In a laboratory vacuum line this is the lower half of a check valve that keeps water out of the glassware. Heights are from the top of the plastic collar that it rests on, which is 21 mm across with a 16.5 mm hole and 9 mm thick; an M16x1.5 nut, 5 mm thick, grips it from below. The upper half screws on outside with M16x1.5, between 5 and 12 mm up, and its 16 x 1.5 O-ring needs a flat face 4 mm up. A loose plug stands inside with its feet 13 mm down; its four fins are 9.8 mm across, and its 12.8 mm head stays above 12.5 mm. Gas leaves at the bottom into a hose of 6 mm bore. Full vacuum, solvent vapour and water occur. Two per product, 8,000 a year.

The plug must slide freely yet stay upright, so its bore is 10.4 mm at the top and 10 mm at the floor, just over the fins. Gas runs down between them. The body ends 11 mm up, 1.5 mm below the plug's head, so gas can get in under it.

A hexagon 22 mm across flats and 4 mm thick rests on the collar. Its upper face is the O-ring's flat, and a spanner holds it while the upper half is turned. Below it the M16 thread runs 15.5 mm, enough for the collar's 9 mm and the nut's 5 mm. Then comes a toothed barb, 6 mm with 7 mm teeth, round a bore of about 4 mm.

Polypropylene resists the water and most solvent vapours. Two splits form the outside and a pin from each end the bores, so both bores taper towards the floor where the pins meet.

CAD program (CadQuery, mm):

```python
"""Check valve body."""

import math

import cadquery as cq

PORT_THREAD = 16
HOSE = 6
BORE, BARB_L, TOOTH = 4, 13, 4
CHECK_D, CHECK_AF, CHECK_HEX, CHECK_TOP, CHECK_FLOOR, CHECK_WALL = PORT_THREAD, 22, 4, 11, 13, 2.5  # M16x1.5, through the collar and for the upper half


def turned(*outline):
    """A solid of revolution about Z, from (radius, z) corners."""
    return cq.Workplane("XZ").polyline(outline).close().revolve(360, (0, 0, 0), (0, 1, 0))


def barb(root, way, hose=HOSE, length=BARB_L):
    """The outline of a hose barb, from its root to its tip."""
    teeth = [p for s in range(1, length, TOOTH) for p in ((hose / 2, s), (hose / 2 + 0.5, s + 0.6))]
    return [(r, root + way * s) for r, s in [(hose / 2, 0), *teeth, (hose / 2, length)]]


def waterway(start, tip):
    """The bore of a moulded barb, widest at the tip."""
    return turned((0, start), (BORE / 2 - 0.01 * abs(tip - start), start), (BORE / 2, tip), (0, tip))


CHECK_ROOT = -CHECK_FLOOR - CHECK_WALL
CHECK_ROOM = [(5.2, CHECK_TOP), (5, -CHECK_FLOOR)]

# z = 0 is the top of the collar, on which the hexagon rests
body = (
    cq.Workplane("XY")
    .polygon(6, CHECK_AF / math.cos(math.pi / 6))
    .extrude(CHECK_HEX)
    .intersect(cq.Workplane("XY").circle(CHECK_AF / 2 + 1).extrude(CHECK_HEX))
    .union(turned((0, CHECK_TOP), (CHECK_D / 2, CHECK_TOP), (CHECK_D / 2, CHECK_ROOT), *barb(CHECK_ROOT, -1), (0, CHECK_ROOT - BARB_L)))
    .cut(turned((0, CHECK_TOP), *CHECK_ROOM, (0, -CHECK_FLOOR)))
    .cut(waterway(-CHECK_FLOOR, CHECK_ROOT - BARB_L))
)

result = body
```
